On the 12 mm journal of a ball screw, threaded M12 x 1, something must clamp the inner rings of two thrust bearings and stay tight through constant reversing at up to 1,200 rpm. Taking the last inner ring's face as datum, that ring is 17.1 mm outside, a fixed shield lies 0.4 mm behind the face, and the fixed outer ring begins at 24.4 mm; a cap with a 24 mm opening is fitted later and surrounds the first 3 mm, and a coupling hub starts at 5.2 mm. Screw thrust reaches 2,260 N, and one is needed for each of 1,200 slides a year.

Only 5.2 mm is free along the screw, so the nut is 5 mm thick and engages five turns of thread. C45 steel suits that short thread.

At 21 mm outside it covers the inner ring, stays clear of the fixed outer ring and leaves 1.5 mm to the cap. Two flats, 19 mm apart, take a thin spanner before the cap goes on.

Reversing would loosen a plain nut, and there is no room for a second one. A radial M3 hole takes a set screw instead. The wall there is 4.5 mm, enough for a 3 mm screw over a 1.5 mm soft pad that spares the journal's thread.

Flats and hole are cut first. The bearing face and thread then follow in one chucking, so the face is square to the thread and clamps the ring evenly.

The model, in CadQuery:

```python
"""Locknut. M12 x 1; the face z = 0 bears on the inner ring, and the set screw comes from +y."""

import cadquery as cq

EDGE = 0.3  # broken edges
JOURNAL_D = 12
LOCKNUT_D, LOCKNUT_FLATS, LOCKNUT_T = 21, 19, 5  # a thin bearing nut

nut = (
    cq.Workplane("XY")
    .circle(LOCKNUT_D / 2)
    .extrude(LOCKNUT_T)
    .edges("%CIRCLE")
    .chamfer(EDGE)
    .faces(">Z")
    .workplane()
    .hole(JOURNAL_D)
)
flats = cq.Workplane("XY").rect(LOCKNUT_FLATS, LOCKNUT_D).extrude(LOCKNUT_T)
set_screw = (
    cq.Workplane("XZ", origin=(0, 0, LOCKNUT_T / 2))
    .circle(3 / 2)
    .extrude(-LOCKNUT_D / 2)
)

result = nut.intersect(flats).cut(set_screw)
```
